This crank turns a gearmotor's steady 187 rpm into the pull of a rod, with up to 14 N m, which is 350 N at the pin. Measured from the shoulder of the 15 mm shaft, the shaft runs on for 38 mm with a 5 mm key 25 mm long and an M5 thread in its end; a 25 x 47 x 12 bearing sits at 21 to 33 mm, and the rod's M10 pin is 40 mm off the axis, with its ball's middle at 69 mm. Four screw heads on a 68 mm circle reach out to 33 mm, and an 8 mm sensor, 57 mm off the axis, reaches to 45 mm and must not mistake the crank for its flag, which spans 69 degrees to one side of the pin and 21 to the other. Flour dust gets in, and 400 are needed a year.

The pin has to swing past the screw heads, so I make a long hub with the web at its outer end: 35 mm of hub, then 12 mm of web, which clears the heads by 2 mm and gives the M10 pin a full thread.

The key carries 14 / 0.0075 = 1870 N on 25 x 2 mm, or 37 MPa, so C45 serves without hardening. Bore and bearing seat are turned in one set-up, because any error between them would load the bearing at every turn. Before the seat the hub is 0.4 mm smaller, so the bearing slides on easily, and a 30 mm collar stops it.

The web narrows from 18 mm radius at the shaft to 11 at the pin. Its tip passes the sensor by almost 2 mm behind the flag, and stays 9 mm away elsewhere. The keyway is broached right through, and the part is blackened.

The part in build123d (millimetres):

```python
"""Crank. Keyed to the gearmotor's shaft, and drawn against its shoulder by the end screw. Its narrow web comes near the stroke sensor only behind the flag"""

from math import asin, atan2, cos, hypot, sin
from build123d import *

LEAD_IN = 0.5
SHAFT_D = 15
KEY_W = 5
THROW = 40
CRANK_WEB, CRANK_T, JOURNAL_D, HUB_L, CRANK_COLLAR = (18, 11), 12, 25, 35, (30, 2)  # the web's radius round the shaft and round the pin
KEYWAY = SHAFT_D / 2 + 2.3  # DIN 6885 keyway
UP = (0, 0, 1)
DOWN = (0, 0, -1)


def at(x, y, z, way=UP):
    """A place whose z axis points along way."""
    return Plane((x, y, z), x_dir=(0, 1, 0) if way[0] else (1, 0, 0), z_dir=way).location


def belt(circles, closed=False):
    """Edges of a line drawn taut past circles (x, y, r): r > 0 lies to its left, r < 0 to its right, r = 0 is a point."""
    runs, edges = [], []
    for (x0, y0, r0), (x1, y1, r1) in zip(circles, circles[1:] + circles[:closed]):
        a = atan2(y1 - y0, x1 - x0) - asin((r1 - r0) / hypot(x1 - x0, y1 - y0))
        runs.append((Vector(x0 + r0 * sin(a), y0 - r0 * cos(a)), Vector(x1 + r1 * sin(a), y1 - r1 * cos(a)), Vector(cos(a), sin(a))))
    for k, (start, end, way) in enumerate(runs):
        edges.append(Edge.make_line(start, end))
        if (closed or k + 1 < len(runs)) and circles[(k + 1) % len(circles)][2]:
            edges.append(Edge.make_tangent_arc(end, way, runs[(k + 1) % len(runs)][0]))
    return edges


def outline(*circles):
    """The face inside a belt that runs anticlockwise."""
    return Face(Wire(belt([(*c, 0)[:3] for c in circles], True)))


def bore(places, d, depth):
    """Holes that go into the part at hand, down each place's z axis."""
    with Locations(*places):
        Cylinder(d / 2, depth, align=(Align.CENTER, Align.CENTER, Align.MAX), mode=Mode.SUBTRACT)


def lead_in_bore(place, d, depth):
    """A seat whose mouth is chamfered."""
    bore([place], d, depth)
    with Locations(place):
        Cone(d / 2, d / 2 + LEAD_IN, LEAD_IN, align=(Align.CENTER, Align.CENTER, Align.MAX), mode=Mode.SUBTRACT)


def block(size, x=0, y=0, z=0, mode=Mode.ADD):
    """A box that stands on x, y, z."""
    with Locations((x, y, z)):
        Box(*size, align=(Align.CENTER, Align.CENTER, Align.MIN), mode=mode)


def half_section(*points):
    """A turned outline (radius, z), ready to revolve about z."""
    return Face(Wire.make_polygon([(r, 0, z) for r, z in points]))


JOURNAL_Z = (HUB_L - CRANK_COLLAR[1] - 12, HUB_L - CRANK_COLLAR[1])  # where the 6005 sits; before it the hub is relieved
CRANK_LINE = [(0, 0, CRANK_WEB[0]), (THROW, 0, CRANK_WEB[1])]

length, r, journal, collar, (z0, z1) = HUB_L + CRANK_T, SHAFT_D / 2, JOURNAL_D / 2, CRANK_COLLAR[0] / 2, JOURNAL_Z
with BuildPart() as crank:
    extrude(Pos(0, 0, HUB_L) * outline(*CRANK_LINE), CRANK_T)
    revolve(half_section((0, 0), (journal - 0.7, 0), (journal - 0.2, 0.5), (journal - 0.2, z0 - 1), (journal, z0), (journal, z1), (collar, z1), (collar, HUB_L), (0, HUB_L)), Axis.Z)
    lead_in_bore(at(0, 0, 0, DOWN), 2 * r, length)
    block((KEYWAY, KEY_W, length), KEYWAY / 2, mode=Mode.SUBTRACT)
    bore([at(THROW, 0, length)], 10, CRANK_T)

result = crank.part
```
